The locating bearing of a servo motor sits in a hub and needs a retainer on its inner side. Take the hub's end face as datum.

The hub is 62 mm across. The bearing's outer ring, 52 mm outside, stands 0.2 mm proud of it. Three M4 threads lie on a 70 mm circle, 120° apart, in bosses beside the hub. The retainer has to clamp the outer ring with some 3 kN, so that 196 N of thrust and constant reversing never shift it. The inner ring, 34 mm across, and a 31 mm shaft collar turn inside and must stay free.

Winding leads pass 6 mm behind the datum, so nothing may reach that far. The screws are tightened from behind, past a rotor 56.6 mm across. It is warm and dry in there. 3,000 a year.

The retainer works as a spring. It lies on the proud bearing, and the screws pull its ears down through the 0.2 mm gap, which clamps the ring whatever the small errors in depth. S355 steel, 4 mm thick, is stiff enough to turn that small travel into an estimated 3 kN, to be confirmed on the first parts.

A flat plate at 3,000 a year is laser cut, with no press tool. It is then countersunk, and zinc plated against rust.

The body is 62 mm across with a 45 mm bore, so it covers the outer ring by 3.5 mm and clears the turning parts by over 5 mm. Three ears, 14 mm across, carry the screws outside the rotor's path. Fillets of 4 mm ease the corners where the ears bend.

The screws are countersunk flush. The plate's back is then 4.2 mm from the hub, and no head comes near the leads.

CAD program (CadQuery, mm):

```python
"""Bearing plate. z = 0 is the face that lies on the bearing, 0.2 mm behind the hub's end face, and z points away from the hub."""

import math
import cadquery as cq

CLEARANCE = {3: 3.4, 4: 4.5, 6: 6.6}
FRONT_RELIEF_D = 45
FRONT_HUB_D = 62
PLATE_T = 4
PLATE_EAR_D = 14
PLATE_CIRCLE = 70
PLATE_M = 4
SUNK_HEAD_D = 8.96


plate = (
    cq.Workplane("XY")
    .circle(FRONT_HUB_D / 2)
    .extrude(PLATE_T)
    .polarArray(PLATE_CIRCLE / 2, 0, 360, 3)
    .circle(PLATE_EAR_D / 2)
    .extrude(PLATE_T)
    .edges("|Z")
    .filter(lambda e: abs(math.hypot(e.Center().x, e.Center().y) - FRONT_HUB_D / 2) < 0.01)
    .fillet(PLATE_T)
)

plate = (
    plate.faces(">Z")
    .workplane(origin=(0, 0, PLATE_T))
    .hole(FRONT_RELIEF_D)
    .polarArray(PLATE_CIRCLE / 2, 0, 360, 3)
    .cskHole(CLEARANCE[PLATE_M], SUNK_HEAD_D, 90)
)

result = plate
```
